- Job: ties the elbow link of a palletizing arm to a fixed pivot on its turret, and so keeps the tool level.
- Datum: pivot A at x = 0, on the rod's mid-plane. Pivot B is at x = 1,250 mm; +y points to the lower arm.
- Each pivot has two taper roller bearings with cups 80 mm across and 14 mm wide. The cups' backs lie 1.5 mm either side of the mid-plane. Outside each sits a lip seal, 80 mm across and 6 mm wide.
- Lug and end cap stand 28 mm either side of the mid-plane and must not be touched.
- With the arm level, a fork tip of 49 mm radius comes to x = 479, y = +99, and the edge of a barrel to x = 157, y = +60. Keep 30 mm clear of both.
- Load: 2.1 kN along the pivots' line; allow 4.2 kN either way with acceleration.
- It must be liftable by hoist.
- 300 a year, in dusty halls.

The rod must hold two bearing bores 1,250 mm apart and pass round the fork. I cast it flat in ductile iron, with a core in each eye, and bore both eyes in one set-up from each side.

The bar bows away from the arm, so its inner edge runs at y = −72 and leaves about 120 mm to the fork. The bow turns the load into bending: 4.2 kN × 119 mm = 500 N m. An I-section 94 mm deep and 46 mm thick, with a 14 mm web, takes that at about 10 MPa. That is low, and keeps the tool from nodding.

The eyes are 50 mm wide, which leaves 3 mm to each neighbour. Each bearing seat is 79.98 mm, for a press fit, and ends at a 3 mm shoulder with a 75 mm bore that sets the cups' backs. Three bosses carry M10 threads for lifting.

The model, in CadQuery:

```python
"""Rear rod."""

import math
import cadquery as cq


class Hub(tuple):
    """A circle (x, y, r) that an outline wraps."""


LOWER_ARM = 1250
DRAFT = 1.5
LEAD_IN = 0.8
PRESS = 0.02
BEARING_D = 80
CUP_SEAT = BEARING_D - PRESS
SHOULDER_BORE = 75
EYE_R, EYE_W, EYE_SHOULDER = 50, 50, 3


def outline(nodes):
    """A wire bounded anticlockwise by lines that wrap each Hub and turn at each corner (x, y, radius)."""
    def rotation(angle):
        return complex(math.cos(angle), math.sin(angle))

    circles = [(complex(n[0], n[1]), n[2] if isinstance(n, Hub) else 0) for n in nodes]
    ways = []
    for (a, ra), (b, rb) in zip(circles, circles[1:] + circles[:1]):
        length = abs(b - a)
        ways.append((b - a) / length * rotation(math.asin((ra - rb) / length)))
    arcs = []
    for node, before, after in zip(nodes, ways[-1:] + ways, ways):
        centre, r = complex(node[0], node[1]), node[2]
        change = before.conjugate() * after
        turn = math.atan2(change.imag, change.real)
        left = before * 1j
        if isinstance(node, Hub):
            turn %= 2 * math.pi
        else:
            r = math.copysign(r, turn)
            centre += left * r - before * (r * math.tan(turn / 2))
        points = [centre - left * rotation(turn * k / 2) * r for k in range(3)]
        arcs.append([(p.real, p.imag) for p in points])
    wire = cq.Workplane("XY").moveTo(*arcs[0][0])
    for (_, middle, end), following in zip(arcs, arcs[1:] + arcs[:1]):
        wire = wire.threePointArc(middle, end).lineTo(*following[0])
    return wire.close()


def drafted(nodes, height, edge, draft=DRAFT):
    """An outline that narrows by the draft from z = 0 up to the height, where its edge is rounded."""
    return outline(nodes).extrude(height, taper=draft).faces(">Z").edges().fillet(edge)


def mirrored(nodes):
    return [(LOWER_ARM - x, y, r) for x, y, r in nodes[::-1]]


REAR_T, ROD_WEB = 46, 14
REAR_BOSSES = [(98, -32), (LOWER_ARM / 2, -118), (LOWER_ARM - 98, -32)]
eyes = [(0, 0), (LOWER_ARM, 0)]

back, belly = [(110, -74, 300), (430, -166, 1300)], [(115, 0, 350), (380, -72, 1400)]
pocket = [(134, -70, 18), (428, -154, 800), (580, -154, 26), (580, -84, 26), (378, -84, 1200), (148, -22, 18)]
nodes = [Hub((0, 0, EYE_R)), *back, *mirrored(back), Hub((LOWER_ARM, 0, EYE_R)), *mirrored(belly)[::-1], *belly[::-1]]

# The half above the parting
half = drafted(nodes, REAR_T / 2, 4)
pocket_top = REAR_T / 2 + 1
for shape in (pocket, mirrored(pocket)):
    tool = drafted(shape, pocket_top - ROD_WEB / 2, 5, draft=6)
    half = half.cut(tool.mirror("XY").translate((0, 0, pocket_top)))
half = half.union(
    cq.Workplane("XY").pushPoints(eyes).circle(EYE_R - 1.5).extrude(EYE_W / 2, taper=DRAFT)
)
half = half.union(
    cq.Workplane("XY").workplane(offset=REAR_T / 2 - 1)
    .pushPoints(REAR_BOSSES).circle(18).extrude(3, taper=25)
)

rod = half.union(half.mirror("XY"))

# Bearing seats on both sides of the shoulder, with their lead-ins
r, face, shoulder = CUP_SEAT / 2, EYE_W / 2, EYE_SHOULDER / 2
bore = (
    cq.Workplane("XZ")
    .polyline([
        (0, -face), (r + LEAD_IN, -face), (r, -face + LEAD_IN), (r, -shoulder),
        (SHOULDER_BORE / 2, -shoulder), (SHOULDER_BORE / 2, shoulder),
        (r, shoulder), (r, face - LEAD_IN), (r + LEAD_IN, face), (0, face),
    ])
    .close()
    .revolve(360, (0, 0), (0, 1))
)
for x, y in eyes:
    rod = rod.cut(bore.translate((x, y, 0)))

# Lifting threads
threads = cq.Workplane("XY").pushPoints(REAR_BOSSES).circle(5).extrude(REAR_T / 2 + 2, both=True)

result = rod.cut(threads)
```
